A 21.04 mm bearing bore in the back of an aluminium gimbal housing needs closing. Inside it a wave spring, 20.7 mm outside and 17.5 mm inside, pushes outwards with 40 N and must bear on a face 0.5 mm inside the housing's back face. A steel stop ring, 15.4 to 17.2 mm in diameter, can meet the same face under launch load. A hub of 13.97 mm turns through the middle; grease must stay in and grit out, with nothing rubbing. The housing has three M2 threads at 13.7 mm radius, 120° apart. A bracket leg sweeps past 3 mm behind the housing's back face, and a connector stands 19.7 mm from the axis. The part sees vacuum and −70 °C, and 40 are wanted each year.

The bracket leg limits the height. A 2 mm plate leaves 1 mm to the leg, provided no screw head stands up, so the three M2 holes are countersunk.

A pilot 0.5 mm high and 20.97 mm across enters the bearing bore. It centres the part and puts the spring's seat at the right depth. The bore is 14.6 mm, which leaves a gap of about 0.3 mm round the hub. That labyrinth holds grease without a rubbing seal. It is also smaller than the 15.4 mm stop ring, which therefore lands on a full face.

The outside is 34 mm, leaving 0.75 mm of metal between the 4.5 mm countersinks and the 0.3 mm edge chamfer, and staying well inside the connector. I use 6061-T6, the housing's own family of metal, so both shrink together. Pilot, face and bore are turned in one chucking to keep the labyrinth concentric; the screw holes are drilled in a jig. It is black anodised.

The part in CadQuery (millimetres):

```python
"""Bearing retainer."""

import math
import cadquery as cq


def polar(r, angle, centre=(0, 0)):
    return (centre[0] + r * math.cos(math.radians(angle)), centre[1] + r * math.sin(math.radians(angle)))


CLEAR = {1.6: 1.8, 2: 2.2, 3: 3.4}
SINK = {2: 4.5, 3: 6.8}  # ISO 10642 heads
PLAY = 0.03  # off the shaft of a sliding fit
LEAD_IN = 0.3
SEAT_D = 21
LABYRINTH_D = 14.6
RETAINER_D, RETAINER_T, RETAINER_PILOT = 34, 2, 0.5
RETAINER_SCREWS = [polar(13.7, 90 + 120 * k) for k in range(3)]


def turned(points):
    """Revolves a half section of (diameter, z) about the upright through the origin."""
    return cq.Workplane("XZ").polyline([(d / 2, z) for d, z in points]).close().revolve(360, (0, 0), (0, 1))


RETAINER = [(LABYRINTH_D, -RETAINER_T), (RETAINER_D - 2 * LEAD_IN, -RETAINER_T), (RETAINER_D, LEAD_IN - RETAINER_T), (RETAINER_D, 0),
            (SEAT_D - PLAY, 0), (SEAT_D - PLAY, RETAINER_PILOT), (LABYRINTH_D, RETAINER_PILOT)]

underside = cq.Plane(origin=(0, 0, -RETAINER_T), xDir=(1, 0, 0), normal=(0, 0, -1))

result = (
    turned(RETAINER)
    .copyWorkplane(cq.Workplane(underside))
    .pushPoints([(x, -y) for x, y in RETAINER_SCREWS])
    .cskHole(CLEAR[2], SINK[2], 90, depth=RETAINER_T)
)
```
